- This part closes the underside of a micro servo and backs the parts inside it.
- Datum: seam with the 22.0 x 11.8 middle case; depths run down from it. Room: 5.7 deep.
- Motor: 7.0 dia, x = -6.35, end at depth 2.4. Its wires reach depth 2.95 at y = ±1.2. It must not drop or tilt.
- Board: underside 1.2 above the seam. The potentiometer's feet press on it at (1.0, ±3.7) when a gear is pressed on from above.
- Case screws: 1.0 x 16, heads 1.9 x 0.83, at (9.5, -4.4) and (-9.5, 4.4), driven from below. They must reach at least 3 mm past a second seam 9.3 above the datum. Heads may not protrude.
- Locating holes in the case: 1.4 dia at (9.5, 4.4), 1.1 at (-9.5, -4.4).
- Lead: three 1.2 wires, pressed on the rim at +x.
- Blue see-through, dry use, moulds without side cores; 200,000 yearly.

The motor's wires set the depth: 2.95 mm, a hair of clearance and a 1.0 mm floor make 4.0 mm. The part is a plain tray that draws straight off its core. It is moulded in transparent ABS (MABS), tinted blue, since ordinary ABS is opaque.

Screw heads sit in corner recesses 0.9 mm deep, open to the outside. The floor steps up over them to keep 1.0 mm under the heads. From there a 16 mm screw reaches 3.6 mm past the upper seam.

Two posts stand under the potentiometer's feet, so the pressing force goes through the board into the floor instead of bending the board. Their tips narrow to 0.9 mm and yield if a board is thick.

A short post stops 0.1 mm below the motor, and two ribs stand 0.1 mm from its sides. They catch it if its seat lets go, but do not load it in normal use.

The locating pegs are 1.3 and 1.0 mm thick, so the cover fits only one way round. The gate sits in a dimple underneath, where its stub cannot stand proud.

The model, in CadQuery:

```python
"""Bottom cover. Tray with two open corner recesses for the screw heads; z = 0 underneath."""

import math
import cadquery as cq

LENGTH, WIDTH = 22.0, 11.8
BASE_H = 4.0
MIDDLE_H = 9.3
CORNER_R, EDGE_R = 1.2, 0.5
WALL = 1.0
FLOOR = 1.0
DRAFT = 0.55
BASE_DIMPLE_D, BASE_DIMPLE_H = 1.8, 0.2  # round the gate, in the middle of the underside
BOTTOM_SEAM = BASE_H
TOP_SEAM = BOTTOM_SEAM + MIDDLE_H
DECK_SINK = 0.7  # the motor hangs under a deck in the middle case, whose top lies this far below the upper seam
DECK_TOP = TOP_SEAM - DECK_SINK
DECK_UNDER = DECK_TOP - FLOOR
POST_INSET, POST_R = 1.5, 1.45
POST_X, POST_Y = LENGTH / 2 - POST_INSET, WIDTH / 2 - POST_INSET
SCREW_AT = [(POST_X, -POST_Y), (-POST_X, POST_Y)]
PEG_AT = [(POST_X, POST_Y), (-POST_X, -POST_Y)]
SCREW_CLEAR_D = 1.1
RECESS_R, RECESS_H = 1.2, 0.9
PEG_D = 1.0
PEG_H = 0.9
KEY_PEG_D = 1.3  # one of the bottom cover's pegs is thicker, so that it fits one way only
LEAD_IN, LEAD_IN_W, EDGE_BREAK = 0.3, 0.2, 0.1  # lead-ins: their length, and their width on small bores and pegs
GAP = 0.1  # a side, where parts only guide each other
INSIDE_R, ROOM_CORNER_R = 0.2, 0.3
OUTPUT_X, PIN_CENTRES, MOTOR_CENTRES = 4.8, 5.9, 5.25
PIN_X = OUTPUT_X - PIN_CENTRES
MOTOR_X = PIN_X - MOTOR_CENTRES
MOTOR_D = 7.0
MOTOR_L = 10.0
MOTOR_CAP_H = 1.0
POT_LEG_X = 1.0
POT_FOOT_PITCH = 7.4
WIRE_D = 1.2
BOARD_Z = BOTTOM_SEAM + WIRE_D
BOARD_POST_D, BOARD_POST_TIP_D = 1.3, 0.9
MOTOR_POST_D = 1.6
SLOPE = math.tan(math.radians(DRAFT))


def level(z):
    return cq.Workplane("XY", origin=(0, 0, z))


def drafted(outline, z, depth, edge_r):
    """The outline, lowered from z, narrowing by the draft and rounded at its far end."""
    return level(z).placeSketch(outline).extrude(-depth, taper=DRAFT).faces("<Z").edges().fillet(edge_r)


def case_outline():
    return cq.Sketch().rect(LENGTH, WIDTH).vertices().fillet(CORNER_R).reset()


def room_outline():
    """The room inside the walls, between the four corner posts."""
    return (
        cq.Sketch()
        .rect(LENGTH - 2 * WALL, WIDTH - 2 * WALL)
        .push(SCREW_AT + PEG_AT)
        .circle(POST_R, mode="s")
        .reset()
        .clean()
        .vertices()
        .fillet(ROOM_CORNER_R)
        .reset()
    )


def turned(profile):
    """A round part from its (radius, height) profile."""
    return cq.Workplane("XZ").polyline(profile).close().revolve(360, (0, 0), (0, 1))


def peg(diameter):
    r = diameter / 2
    return turned([(0, 0), (r, 0), (r, PEG_H - LEAD_IN), (r - LEAD_IN_W, PEG_H), (0, PEG_H)])


tray = drafted(case_outline(), BASE_H, BASE_H, EDGE_R)
tray = tray.cut(drafted(room_outline(), BASE_H, BASE_H - FLOOR, INSIDE_R))

# The floor rises over the gate's dimple, and steps up over each recess
dimple = cq.Solid.makeCone(BASE_DIMPLE_D / 2, BASE_DIMPLE_D / 2 - BASE_DIMPLE_H, BASE_DIMPLE_H)
rise = cq.Solid.makeCone(
    BASE_DIMPLE_D / 2 + 2 * BASE_DIMPLE_H, BASE_DIMPLE_D / 2, BASE_DIMPLE_H, pnt=cq.Vector(0, 0, FLOOR)
)
tray = tray.cut(cq.Workplane(obj=dimple)).union(cq.Workplane(obj=rise))

steps = (
    level(FLOOR)
    .pushPoints(SCREW_AT)
    .circle(RECESS_R + WALL)
    .extrude(RECESS_H)
    .intersect(level(FLOOR).rect(LENGTH - WALL * 1.5, WIDTH - WALL * 1.5).extrude(RECESS_H))
    .cut(level(FLOOR).center(MOTOR_X, 0).circle(MOTOR_D / 2 + GAP).extrude(RECESS_H))
)
tray = tray.union(steps)

recess_outline = (
    cq.Sketch()
    .push([(x + math.copysign(RECESS_R, x), y + math.copysign(RECESS_R, y)) for x, y in SCREW_AT])
    .rect(4 * RECESS_R, 4 * RECESS_R)
    .reset()
    .vertices()
    .fillet(RECESS_R)
    .reset()
)
tray = tray.cut(level(0).placeSketch(recess_outline).extrude(RECESS_H))
tray = tray.cut(level(0).pushPoints(SCREW_AT).circle(SCREW_CLEAR_D / 2).extrude(BASE_H))

# Posts hold the board up under the potentiometer's feet; their tips yield to a thick board
post_r, post_h = BOARD_POST_D / 2, BOARD_Z - FLOOR
tip = (BOARD_POST_D - BOARD_POST_TIP_D) / 2
board_post = turned(
    [
        (0, 0),
        (post_r + SLOPE * post_h, 0),
        (post_r + SLOPE * tip, post_h - tip),
        (post_r - tip, post_h),
        (0, post_h),
    ]
)
for y in (-POT_FOOT_PITCH / 2, POT_FOOT_PITCH / 2):
    tray = tray.union(board_post.translate((POT_LEG_X, y, FLOOR)))

# A post and two ribs keep the motor from dropping or tilting
rib_h = DECK_UNDER - MOTOR_L + MOTOR_CAP_H - FLOOR
rib_inner, rib_outer = MOTOR_D + 2 * GAP, WIDTH - WALL
rib_y = (rib_inner + rib_outer) / 4
ribs = (
    level(FLOOR)
    .pushPoints([(MOTOR_X, -rib_y), (MOTOR_X, rib_y)])
    .rect(WALL, (rib_outer - rib_inner) / 2)
    .extrude(rib_h)
)
motor_post = level(FLOOR).center(MOTOR_X, 0).circle(MOTOR_POST_D / 2).extrude(DECK_UNDER - MOTOR_L - GAP - FLOOR)
tray = tray.union(ribs).union(motor_post)

# Pegs that locate the middle case
for (x, y), diameter in zip(PEG_AT, (KEY_PEG_D, PEG_D)):
    tray = tray.union(peg(diameter).translate((x, y, BASE_H)))

tray = (
    tray.edges("%CIRCLE")
    .filter(lambda e: abs(e.Center().z - RECESS_H) < 1e-4 and abs(2 * e.radius() - SCREW_CLEAR_D) < 1e-4)
    .chamfer(EDGE_BREAK)
)

result = tray
```
